A drone lands on two straight skids on rock, gravel or a van floor. The skids need something soft at both ends.

- Each skid is a tube, 12 mm outside and 316 mm long. A fitting covers 24 mm each way from its middle, which leaves 134 mm free on each side.
- Two of these parts go on each skid, one a side, and must stay on in flight and when the skid scrapes the ground.
- A hard landing puts 31 N on each.
- They should be light, and a crew should be able to replace a torn one in the field.
- 600 a year.

Extruded foam tube already has the right section, so the only work is to saw it to length. At 600 a year a moulded pad would need a tool and gain nothing.

The bore is 10 mm on a 12 mm skid. The foam stretches as it is pushed on and grips by itself, with no glue to scrape off when a torn one is changed.

At 30 mm outside, about 9 mm of foam lies between the skid and the ground. The length is 88 mm, well within the 134 mm available. If the foam flattens to a strip 15 mm wide, 31 N over 88 × 15 mm is only 0.02 MPa, so a soft grade will do.

The model, in FreeCAD:

```python
"""Foam sleeve."""

import FreeCAD as App
import Part
from FreeCAD import Vector

FOAM_D = 30
FOAM_BORE = 10
FOAM_L = 88

axis = Vector(1, 0, 0)
foam = Part.makeCylinder(FOAM_D / 2, FOAM_L, Vector(0, 0, 0), axis)
bore = Part.makeCylinder(FOAM_BORE / 2, FOAM_L, Vector(0, 0, 0), axis)

result = foam.cut(bore)
Part.show(result)
```
